- The tilting wrist link of a robot: it holds the last motor and reducer and turns on the forearm's reducer.
- Datum: the wrist centre; x along the tilt axis, y to the rear, z up.
- Forearm: cheeks at x = ±29, wall at y = 60.
- Tilt output: face at x = 26, 48 mm across, eight M4 threads on a 23 mm circle, and a slot for a 4 mm dowel at y = 19.5.
- Cable side: a sealed 40 mm collar to x = −35.5, with a 32 mm bore for a keyed cable hub.
- Last reducer: seats at y = −62; 52 mm body, 64 mm flange, eight M2.5 screws on a 58 mm circle. Its motor, 40 mm square, runs back to y = 22; its plugs face up and are fitted in place.
- Loads: 5 kg at y = −82; 29 N m peak about x.
- IP40, any mounting. 1,500 a year.

The motor's room is wider than any opening into it, so the piece is cast in A356 round a sand core and then machined from six directions.

Its body is 56 mm wide, 1 mm clear of each cheek. Width is tightest at the tilt output. A pilot 2 mm deep centres the housing there, and the web under the screws is 3 mm. Low button heads, 2.2 mm high, then end at x = 20.8, which is 0.8 mm from the motor.

At peak, each of the eight screws has to pass 29 / 0.0115 / 8 = 315 N by friction. A dowel sets the angle. Its hole is reamed only 4 mm deep and continues at drill size, so a step stops the pin.

Reducer and motor enter from the nose through a 52 mm bore. An opening on top, under a lid, gives access to the plugs, and there is a second opening at the rear. The collar is part of the casting and is milled from the same side as the bore for the cable hub.

CAD program (build123d, mm):

```python
"""Tilt housing."""

import functools
import math
from typing import NamedTuple
from build123d import *

DRAFT = math.tan(math.radians(1.1))
STOCK, CORE_R = 2, 2.5  # on machined faces of castings, and in their inside corners
LEAD_IN = 0.5
PITCH = {2.5: 0.45, 3: 0.5, 4: 0.7, 5: 0.8, 6: 1, 8: 1.25, 12: 1.75, 16: 2}
CLEAR = {2.5: 2.9, 3: 3.4, 4: 4.5, 5: 5.5, 6: 6.6, 8: 9, 12: 13.5}
DOWEL_D = 4
NOTCH = 4


def polar(r, angle, at=(0, 0)):
    return at[0] + r * math.cos(math.radians(angle)), at[1] + r * math.sin(math.radians(angle))


def both(*points):
    """The points and their mirror images in u."""
    return [(s * u, v) for u, v in points for s in (1, -1)]


def disc(d, u=0, v=0):
    return [(u, v, d / 2)]


def rect(u0, u1, v0, v1, r):
    return [(u0 + r, v0 + r, r), (u1 - r, v0 + r, r), (u1 - r, v1 - r, r), (u0 + r, v1 - r, r)]


def rounded(*corners):
    """The outline of a polygon whose corners (u, v, radius) are rounded."""
    circles = []
    for k, (u, v, r) in enumerate(corners):
        back, on = ((Vector(corners[i % len(corners)][:2]) - Vector(u, v)).normalized() for i in (k - 1, k + 1))
        turn = on.cross(back).Z
        centre = Vector(u, v) + (back + on) * (r / abs(turn))
        circles.append((centre.X, centre.Y, math.copysign(r, turn)))
    return circles


def tangent(a, b):
    """The direction, in degrees, of the band's outward normal between two circles."""
    return math.degrees(math.atan2(b[1] - a[1], b[0] - a[0]) - math.acos(round((a[2] - b[2]) / math.dist(a[:2], b[:2]), 12)))


def inset(outline, by):
    return [(u, v, r - by) for u, v, r in outline]


class Reducer(NamedTuple):
    """A strain wave unit with its crossed roller bearing. The flange's rear face is z = 0, the output looks up."""
    size: int
    ratio: int
    od: float
    flange: float
    pcd: float
    screw: float
    body: float
    depth: float
    out_z: float
    out_d: float
    out_pcd: float
    out_screw: float
    rear_pcd: float = 0
    rear_screw: float = 0
    bore: float = 0
    race: float = 4  # where the output's ring begins
    sunk: float = 0  # how deep the flange is counterbored
    proud: float = 2  # how far the output stands out of the body
    angles: tuple = tuple(range(0, 360, 30))
    out_angles: tuple = tuple(range(0, 360, 30))
    rear_angles: tuple = (0, 90, 180, 270)

    @property
    def holes(self):
        return [polar(self.pcd / 2, a) for a in self.angles]

    @property
    def out_holes(self):
        return [polar(self.out_pcd / 2, a) for a in self.out_angles]

    @property
    def rear_holes(self):
        return [polar(self.rear_pcd / 2, a) for a in self.rear_angles]

    @property
    def out_depth(self):
        return (1.5 if self.bore or self.out_screw > 3 else 2) * self.out_screw

    @property
    def spline_d(self):
        return math.ceil(self.size * 2.54)


DIAGONALS = (45, 135, 225, 315)
GEAR = {
    1: Reducer(32, 80, 147, 11, 132, 5, 115, 32.5, 25, 97, 72, 8, 100, 4, bore=36, rear_angles=(20, 160, 225, 315)),
    2: Reducer(32, 120, 147, 11, 132, 5, 115, 14, 33, 97, 72, 8, 100, 4, race=12, sunk=5.5),
    3: Reducer(25, 100, 115, 9, 102, 4, 90, 14, 26, 76, 57, 6, 78, 4, race=9, sunk=4.5),
    4: Reducer(17, 50, 84, 7, 74, 3, 64, 28.5, 20, 54, 40, 3, bore=19, rear_angles=()),
    5: Reducer(17, 80, 69, 4, 63, 3, 56, 3, 15, 48, 23, 4, proud=3, angles=tuple(range(0, 360, 45)), out_angles=tuple(range(0, 360, 45)), rear_angles=()),
    6: Reducer(14, 50, 64, 11, 58, 2.5, 52, 14, 13, 42, 31.5, 3, 46, 3, sunk=4, angles=(36, 72, 108, 144, 216, 252, 288, 324),
               out_angles=(-14, 14, 166, 194, 256, 284), rear_angles=DIAGONALS),
}
OUTPUT_5_WEB = 3
OUTPUT_5_PIN = (19.5, 0)
OUTPUT_5_PIN_L = 8
SEAL = {1: (180, 200, 10), 2: (140, 155, 8), 3: (110, 125, 8), 4: (55, 68, 8), 5: (40, 50, 5)}  # shaft, bore, width
WRIST_R = 44
FOREARM_SEAM = (-36, 48)
BELT_FLOOR = 37
WRIST_MARK_Y = 2
TILT_HALF, TILT_NOSE, TILT_COLLAR_BORE, HUB_KEY = 28, -62, 32, 4
TILT_SIDE = [(0, 0, WRIST_R), (-20, 30, 12), (-34, 20, 8), (-34, -20, 8), (-20, -30, 12)]
TILT_COVER = rect(-22, 22, -22, 19, 5)
TILT_COVER_Y = 34
TILT_COVER_SCREWS = both((18, 1), (18, -16))
TILT_LID, TILT_LID_Z, TILT_LID_SCREWS = rect(-19, 19, -26, 8, 4), 40.5, both((15, 4), (15, -22))
AXES = {"X": Vector(1, 0, 0), "Y": Vector(0, 1, 0), "Z": Vector(0, 0, 1)}
CUT, KEEP = Mode.SUBTRACT, Mode.INTERSECT


def across(axis, level):
    """The sketch plane square to an axis: (u, v) is (y, z) for X, (x, z) for Y and (x, y) for Z."""
    return {"X": Plane.YZ.offset(level), "Y": Plane.XZ.offset(-level), "Z": Plane.XY.offset(level)}[axis]


def band(outline):
    """The face inside an outline."""
    if len(outline) == 1:
        u, v, r = outline[0]
        return Face(Wire.make_circle(r, Plane((u, v, 0))))
    normals = [tangent(a, b) for a, b in zip(outline, outline[1:] + outline[:1])]
    edges = []
    for k, (u, v, r) in enumerate(outline):
        start, end, after = normals[k - 1], normals[k], outline[(k + 1) % len(outline)]
        turn = (end - start) % 360 - (360 if r < 0 else 0)
        edges.append(Edge.make_three_point_arc(*(polar(r, start + turn * t, (u, v)) for t in (0, 0.5, 1))))
        line = polar(r, end, (u, v)), polar(after[2], end, after)
        if math.dist(*line) > 0.001:
            edges.append(Edge.make_line(*line))
    return Face(Wire(edges))


def pad(axis, outline, start, end, mode=Mode.ADD):
    """Extrudes an outline along an axis."""
    return extrude(across(axis, start) * band(outline), end - start, dir=AXES[axis], mode=mode)


def blend(axis, rows, mode=Mode.ADD, smooth=False):
    """Lofts through rows of (level, outline)."""
    return loft([across(axis, level) * band(outline) for level, outline in rows], ruled=not smooth, mode=mode)


def drafted(axis, outline, start, end, parting=0, mode=Mode.ADD, slope=DRAFT):
    """An outline from start to end that narrows with its distance from the parting."""
    levels = [start, parting, end] if min(start, end) < parting < max(start, end) else [start, end]
    return blend(axis, [(level, inset(outline, slope * abs(level - parting))) for level in levels], mode)


def spin(*corners, mode=Mode.ADD):
    """Revolves a polygon of (radius, z) or (radius, z, fillet) about Z."""
    face = Face(Wire.make_polygon([(c[0], 0, c[1]) for c in corners]))
    for r, z, radius in (c for c in corners if len(c) == 3):
        face = face.fillet_2d(radius, [face.vertices().sort_by_distance((r, 0, z))[0]])
    return revolve(face, Axis.Z, mode=mode)


def creases(part, where=lambda p: True, least=20):
    """The edges at which faces meet at an angle, and whose middle passes a test."""
    faces = {}
    for face in part.faces():
        for edge in face.edges():
            faces.setdefault(edge, []).append(face)
    return [e for e, f in faces.items() if len(f) == 2 and where(e @ 0.5) and f[0].normal_at(e @ 0.5).get_angle(f[1].normal_at(e @ 0.5)) > least]


def sense(side):
    return 1 if side[0] == "+" else -1


class Pocket(NamedTuple):
    """A milled face, pocket or bore, cut from one side down to a floor. An island stays as a spigot; a fit has a lead-in; one behind a flange is cut from its edge."""
    name: str
    side: str
    outline: list
    top: float
    floor: float
    island: float = 0
    fit: bool = False
    facing: bool = False
    behind: bool = False
    tilt: float = 0

    def solids(self):
        axis, up, (u, v, r) = self.side[1], sense(self.side), self.outline[0]
        with BuildPart() as tool:
            pad(axis, self.outline, self.floor, self.top)
            if self.island:
                spigot = disc(self.island, u, v)
                blend(axis, [(self.floor, spigot), (self.top - up * LEAD_IN, spigot), (self.top, inset(spigot, LEAD_IN))], CUT)
            elif self.fit:
                blend(axis, [(self.top - up * LEAD_IN, self.outline), (self.top, inset(self.outline, -LEAD_IN))])
        return [Rot(self.tilt, 0, 0) * s for s in tool.solids()]


class Holes(NamedTuple):
    """Holes from one side: "drill", "flat" (a counterbore), "ream" or "tap". A tapped hole is drilled three pitches deeper."""
    name: str
    side: str
    points: list
    d: float
    top: float
    depth: float
    kind: str = "drill"
    tilt: float = 0
    fine: float = 0

    @property
    def pitch(self):
        return self.fine or PITCH.get(self.d)

    @property
    def drill(self):
        return round(20 * (self.d - {"tap": self.pitch, "ream": 0.2}.get(self.kind, 0))) / 20

    @property
    def drill_depth(self):
        return self.depth + (3 * self.pitch if self.kind == "tap" else 0.55 if self.kind == "ream" else 0)

    def solids(self):
        r, core = self.d / 2, self.drill / 2
        point = 0 if self.kind == "flat" else core * math.tan(math.radians(20))
        with BuildPart() as tool:
            spin((0, 0), (r, 0), (r, -self.depth), *([(core, -self.depth), (core, -self.drill_depth)] if core < r else []), (0, -self.drill_depth - point))
        return [Rot(self.tilt, 0, 0) * place * tool.solid() for place in facing(self.side, self.points, self.top)]


def face_off(name, side, level, outline, tilt=0):
    return Pocket(name, side, outline, level + sense(side) * 20, level, facing=True, tilt=tilt)


def zero_mark(side, start, end, top, floor):
    return Pocket("zero mark", side, [(*p, NOTCH / 2) for p in (start, end)], top, floor)


def facing(side, points, level):
    """A place at each point of a plane, with its Z toward that side."""
    plane = across(side[1], level)
    return [Plane(plane.from_local_coords(p), plane.x_dir, AXES[side[1]] * sense(side)).location for p in points]


OUTPUT_5 = BELT_FLOOR + GEAR[5].flange - GEAR[5].out_z
COLLAR_5_END = FOREARM_SEAM[0] + 0.5
MARK_TILT, MARK = -43, (16, 0)  # the calibration seat on the barrel


@functools.cache
def tilt_housing_casting():
    with BuildPart() as nose:
        pad("Y", disc(GEAR[6].od), TILT_NOSE - STOCK, -25)
        pad("Y", rect(-TILT_HALF - STOCK - 0.3, TILT_HALF + STOCK + 0.3, -40, 40, 1), TILT_NOSE - 5, 0, KEEP)
    with BuildPart() as housing:
        drafted("X", TILT_SIDE, -TILT_HALF - STOCK, TILT_HALF + STOCK)
        fillet(creases(housing.part), 5)
        add(nose.part)
        drafted("X", disc(SEAL[5][0] + 2 * STOCK), -TILT_HALF + 2, COLLAR_5_END - STOCK, -TILT_HALF + 2)
    return housing.part


@functools.cache
def tilt_housing_room():
    with BuildPart() as room:
        pad("X", rounded((-34, -22, 6), (-21, -34, 6), (12, -35, 6), (27, -22, 6), (27, 22, 6), (12, 35, 6), (-27, 35, 6), (-34, 22, 6)), -24.5, 21.5)
        fillet(creases(room.part), CORE_R)
        pad("Y", disc(GEAR[6].body - 2 * STOCK), TILT_NOSE - 10, -30)
        pad("X", disc(TILT_COLLAR_BORE - 2 * STOCK), COLLAR_5_END - 10, -20)
    return room.part


TILT_HOUSING_CUTS = [
    face_off("drive side", "+X", TILT_HALF, rect(TILT_NOSE - 6, 50, -50, 50, 5)),
    Pocket("output pilot", "+X", disc(GEAR[5].out_d), TILT_HALF, OUTPUT_5, fit=True),
    Holes("output screws", "+X", GEAR[5].out_holes, CLEAR[GEAR[5].out_screw], OUTPUT_5, 6),
    Holes("pin", "+X", [OUTPUT_5_PIN], DOWEL_D, OUTPUT_5, OUTPUT_5_PIN_L / 2, "ream"),  # only the drill goes through; its step stops the dowel
    face_off("collar end", "-X", COLLAR_5_END, disc(54)),
    Pocket("cable side and seal collar", "-X", disc(14 - 2 * TILT_NOSE), COLLAR_5_END, -TILT_HALF, island=SEAL[5][0]),
    Pocket("cassette seat", "-X", disc(TILT_COLLAR_BORE), COLLAR_5_END, -23, fit=True),
    Pocket("cassette keyway", "-X", [(0, z - TILT_COLLAR_BORE / 2, HUB_KEY / 2 + 0.05) for z in (0.5, 3)], COLLAR_5_END, -TILT_HALF - 1),
    Pocket("screw seat", "-X", disc(TILT_COLLAR_BORE - 0.4), 20, OUTPUT_5 - OUTPUT_5_WEB),  # the button heads stay 0.8 clear of motor 6
    face_off("nose", "-Y", TILT_NOSE, disc(72)),
    Pocket("reducer bore", "-Y", disc(GEAR[6].body), TILT_NOSE, -28, fit=True),
    Holes("reducer screws", "-Y", GEAR[6].holes, 2.5, TILT_NOSE, 6, "tap"),
    Pocket("cover seat", "+Y", inset(TILT_COVER, -0.4), WRIST_R + 1, TILT_COVER_Y),
    Pocket("rear opening", "+Y", rect(-14, 14, -18, 15, 5), TILT_COVER_Y, 26),
    Holes("cover screws", "+Y", TILT_COVER_SCREWS, 2.5, TILT_COVER_Y, 8, "tap"),
    Pocket("lid seat", "+Z", inset(TILT_LID, -0.4), WRIST_R + 1, TILT_LID_Z),
    Pocket("plug opening", "+Z", rect(-11, 11, -23, 6, 5), TILT_LID_Z, 34),
    Holes("lid screws", "+Z", TILT_LID_SCREWS, 2.5, TILT_LID_Z, 7, "tap"),
    Holes("zero mark", "+Z", [(22, WRIST_MARK_Y)], 2, WRIST_R, 1.5),
    zero_mark("+Z", (0, TILT_NOSE - 3), (0, TILT_NOSE + 3), GEAR[6].od / 2 + 1, GEAR[6].od / 2 - 1.5),
    Pocket("calibration seat", "+Z", disc(18, *MARK), WRIST_R + 1, WRIST_R - 2.5, tilt=MARK_TILT),
    Pocket("calibration boss", "+Z", disc(18, *MARK), WRIST_R - 2.5, WRIST_R - 3.5, island=9, tilt=MARK_TILT),
    Holes("calibration thread", "+Z", [MARK], 4, WRIST_R - 2.5, 3, "tap", MARK_TILT),
]


def up(z):
    return Pos(0, 0, z)


blank = tilt_housing_casting()
room = tilt_housing_room()
cuts = TILT_HOUSING_CUTS

with BuildPart() as piece:
    add(blank)
    if room:
        add(room, mode=CUT)
    for side in dict.fromkeys(cut.side for cut in cuts):
        add([solid for cut in cuts if cut.side == side for solid in cut.solids()], mode=CUT)

result = piece.part
```
